- Job: a drinking bowl for hens that tilts under its own water and so shuts its valve at 30 to 45 mL. Empty, a spring lifts it again.
- Datum: centre of the cup's hole at the wall's outer face; x outward, z up, y sideways, in mm. The wall leans out 4 degrees toward its top, and x and z lean with it: the bowl dips 4 degrees outward when empty and 10 when shut.
- Pivot: 4.6 holes at x 19, z −9.5, in cheeks 19.8 apart and 2.3 thick that end at x 25. Roof above at z −5.5.
- Stops: two windows in a plate from x 0 to 2.3, at y ±7.1 to ±9.9, z −12.5 to −5.5. Shut at 6 degrees, hard stop at 12.
- Water falls from a spout 9.4 across at x 13, ending at z −14.
- Valve pad at x 13.2: underside at z −16.5, plug 3.2 × 1.5, then a barb 4.2 across.
- Spring at x 5.6, from z −14 to −5.5: 14 free, 0.165 N/mm, 3.2 inside.
- Opening at least 55; reach at most 110 from the wall.
- A 25 N hen stands on the far edge.
- Outdoors, food contact; 300,000 a year.

The spring sets the balance. At 6 degrees it pushes 1.14 N at 13.4 mm behind the pivot, or 15.3 N·mm. Add about 1.2 for friction, subtract 3.6 for the bowl's own weight, and water acting 37.5 mm in front shuts the valve at about 35 mL.

The bowl is PP, injection moulded with a straight pull, pegs on the parting line. It is a near hemisphere, 61 mm inside, with 1.5 mm walls and a rim bead.

The hen's 25 N acts 71 mm out and is held by tabs 17 mm behind the pivot, so each peg takes 65 N. That asks for 4.4 mm pegs and 2.3 mm arm walls. Each wall ends in a tab that works in its window.

The channel falls at 27 degrees into the bowl, and a dam keeps water off the tail. A boss has a 3 mm hole that grips the pad's plug, with a 4.8 mm recess below for the barb. A 3.25 mm pip holds the spring's end coil.

The model, in CadQuery:

```python
"""Bowl. Bowl and channel arm, with the pivot pegs, the tabs, the pad's boss, the dam and the spring's seat."""

from math import asin, cos, pi, radians, sin, sqrt, tan
import cadquery as cq

DRAFT = 1
FACE_DRAFT = 0.2
HOOD_L = 25
HOOD_HALF = 12.2
HOOD_TOP = -3
HOOD_BOTTOM = -19.5
HOOD_WALL = 2.5
CHEEK_T = 2.3
PIVOT_X = 19
PIVOT_Z = -9.5
SPOUT_X = 13
SILL_Z = -12.5
CEILING, CHEEK_IN = HOOD_TOP - HOOD_WALL, HOOD_HALF - CHEEK_T
BOWL_X, BOWL_R, BOWL_BAND, BEAD_D, BEAD_OUT = 58, 32, 6, 2.4, 1.5
ARM_HALF, ARM_SLOPE, ARM_R, MOUTH_R, BOSS_D = 9.7, 27, 2, 2, 7
BOWL_WALL, ARM_WALL, PEG_D, PEG_GRIP, PEG_CHAMFER = 1.5, 2.3, 4.4, 1.6, 0.2
TAIL_X, TAIL_BOTTOM, TAIL_SLOPE, BOSS_Z = 3.6, -17.8, 55, -16.5
TAB_X, TAB_TOP = 1.1, -9.2  # each wall of the arm ends in a tab, which rests on its window's sill when the bowl is empty
DAM_Z, DAM_T, PEDESTAL_D = -14, 1.5, 4.4  # the dam keeps the water off the tail and carries the spring
GUSSET_W, GUSSET_R = 4, 1.5  # rounds the corner where the bead meets the arm
BRIM_Z = CEILING - 0.3
PAD_X = SPOUT_X + 0.2  # swings back to the middle of the seat
PLUG_HOLE_D, PLUG_L, RECESS_D = 3, 1.5, 4.8  # a hole through the boss, with a recess below it
SPRING_X = 5.6
PIP_D, PIP_TIP_D, PIP_L = 3.25, 2.9, 1.8  # grips the spring's end coil


def facing_down(z):
    """A workplane at a height, for features that grow downward."""
    return cq.Workplane(cq.Plane(origin=(0, 0, z), xDir=(1, 0, 0), normal=(0, 0, -1)))


def bowl_solid(inset, sides=0):
    """Bowl and arm filled in up to the rim; inset by the walls, the room for the water."""
    slope, radius = tan(radians(ARM_SLOPE)), BOWL_R - inset
    start, end = TAB_X - inset, BOWL_X - BOWL_R / 3
    floor = TAIL_BOTTOM + inset / cos(radians(ARM_SLOPE))
    x0, x1, low = start - 1, end + 1, BRIM_Z - 2 * BOWL_R
    below = (
        cq.Workplane("XZ")
        .polyline([
            (x0, low),
            (x1, low),
            (x1, floor - slope * (x1 - TAIL_X)),
            (x0, floor - slope * (x0 - TAIL_X)),
        ])
        .close()
        .extrude(BOWL_R, both=True)
    )
    length, width, depth = end - start, 2 * (ARM_HALF - sides), BOWL_R + BOWL_BAND
    arm = facing_down(BRIM_Z).center((start + end) / 2, 0).rect(length, width)
    if inset:
        narrowing = 2 * depth * tan(radians(DRAFT / 2))
        arm = arm.workplane(offset=depth).rect(length - narrowing, width - narrowing).loft()
    else:
        arm = arm.extrude(depth, taper=DRAFT / 2)
    arm = arm.cut(below).faces("<Z").edges("<Y or >Y").fillet(ARM_R - inset)
    draft = radians(DRAFT)
    band_x, band_z = radius * cos(draft), -radius * sin(draft)
    dome = (
        cq.Workplane("XZ", origin=(BOWL_X, 0, BRIM_Z - BOWL_BAND))
        .moveTo(0, -radius)
        .threePointArc((radius * cos(pi / 4), -radius * sin(pi / 4)), (band_x, band_z))
        .lineTo(band_x + (BOWL_BAND - band_z) * tan(draft), BOWL_BAND)
        .lineTo(0, BOWL_BAND)
        .close()
        .revolve(360, (0, 0, 0), (0, 1, 0))
    )
    bowl = arm.union(dome)
    if inset:
        # the mouth, where the arm runs into the bowl
        mouth = cq.selectors.BoxSelector((HOOD_L, -ARM_HALF, low), (end, ARM_HALF, BRIM_Z - 0.1))
        bowl = bowl.edges(mouth).fillet(MOUTH_R)
        # one side of the arm and its mouth, mirrored to make the other
        side = (
            cq.Workplane("XY")
            .box(BOWL_X - BOWL_R / 2 - x0, BOWL_R, 3 * BOWL_R, centered=False)
            .translate((x0, -BOWL_R, low))
        )
        half = bowl.intersect(side)
        bowl = bowl.cut(side.mirror("XZ")).union(half.mirror("XZ"))
    return bowl


def recess():
    """The room for the pad's barb, cored into the boss from below."""
    return (
        facing_down(BOSS_Z - PLUG_L)
        .moveTo(PAD_X, 0)
        .circle(RECESS_D / 2)
        .extrude(BOSS_D, taper=-DRAFT)
    )


def gusset():
    """One side's gusset, from the middle of the arm out to the bead."""
    radius = BOWL_R + BEAD_OUT - FACE_DRAFT
    top = ARM_HALF + GUSSET_W
    reach = radius + GUSSET_R
    angle = asin((ARM_HALF + GUSSET_R) / reach)
    cx, cy = BOWL_X - reach * cos(angle), ARM_HALF + GUSSET_R
    tx, ty = BOWL_X - radius * cos(angle), radius * sin(angle)
    middle = (angle + pi / 2) / 2
    mid_y = (top + ty) / 2
    return (
        facing_down(BRIM_Z)
        .moveTo(HOOD_L - GUSSET_W, 0)
        .lineTo(HOOD_L + GUSSET_W, 0)
        .lineTo(HOOD_L + GUSSET_W, top)
        .lineTo(BOWL_X - sqrt(radius**2 - top**2), top)
        .threePointArc((BOWL_X - sqrt(radius**2 - mid_y**2), mid_y), (tx, ty))
        .threePointArc((cx + GUSSET_R * cos(middle), cy - GUSSET_R * sin(middle)), (cx, ARM_HALF))
        .lineTo(HOOD_L - GUSSET_W, ARM_HALF)
        .close()
        .extrude(BOWL_BAND, taper=DRAFT / 2)
    )


peg_end = CHEEK_IN + PEG_GRIP
bead = (
    cq.Workplane("XY", origin=(BOWL_X, 0, BRIM_Z - BEAD_D))
    .circle(BOWL_R + BEAD_OUT)
    .extrude(BEAD_D)
    .edges("%CIRCLE")
    .fillet(BEAD_D / 2 - 0.1)
)
pegs = (
    cq.Workplane("XZ", origin=(PIVOT_X, 0, PIVOT_Z))
    .circle(PEG_D / 2)
    .extrude(peg_end, both=True)
    .faces("<Y or >Y")
    .edges()
    .chamfer(PEG_CHAMFER)
)
boss = facing_down(BOSS_Z).moveTo(PAD_X, 0).circle(BOSS_D / 2).extrude(BOSS_D, taper=-DRAFT)
pedestal = facing_down(DAM_Z).moveTo(SPRING_X, 0).circle(PEDESTAL_D / 2).extrude(BOSS_D, taper=-DRAFT)
dam = (
    facing_down(DAM_Z)
    .moveTo(TAIL_X + DAM_T / 2, 0)
    .rect(DAM_T, 2 * ARM_HALF)
    .extrude(BOSS_D, taper=-DRAFT)
    .union(pedestal)
)
tail = (
    cq.Workplane("XZ")
    .polyline([(0, TAB_TOP), (TAB_X, TAB_TOP), (PIVOT_X, BRIM_Z), (0, BRIM_Z)])
    .close()
    .polyline([
        (0, SILL_Z),
        (0, HOOD_BOTTOM),
        (TAIL_X + (BOSS_Z - HOOD_BOTTOM) / tan(radians(TAIL_SLOPE)), HOOD_BOTTOM),
        (TAIL_X, BOSS_Z),
        (TAIL_X, SILL_Z),
    ])
    .close()
    .extrude(HOOD_HALF, both=True)
)
plug_hole = facing_down(BOSS_Z).moveTo(PAD_X, 0).circle(PLUG_HOLE_D / 2).extrude(PLUG_L)
pip = cq.Workplane(
    obj=cq.Solid.makeCone(PIP_D / 2, PIP_TIP_D / 2, PIP_L, cq.Vector(SPRING_X, 0, DAM_Z), cq.Vector(0, 0, 1))
)

filled = bowl_solid(0)
result = (
    filled
    .union(bead)
    .union(gusset())
    .union(gusset().mirror("XZ"))
    .union(pegs)
    .cut(bowl_solid(BOWL_WALL, ARM_WALL))
    .union(boss.intersect(filled))
    .union(dam.intersect(filled))
    .cut(tail)
    .cut(plug_hole)
    .cut(recess())
    .union(pip)
)
```
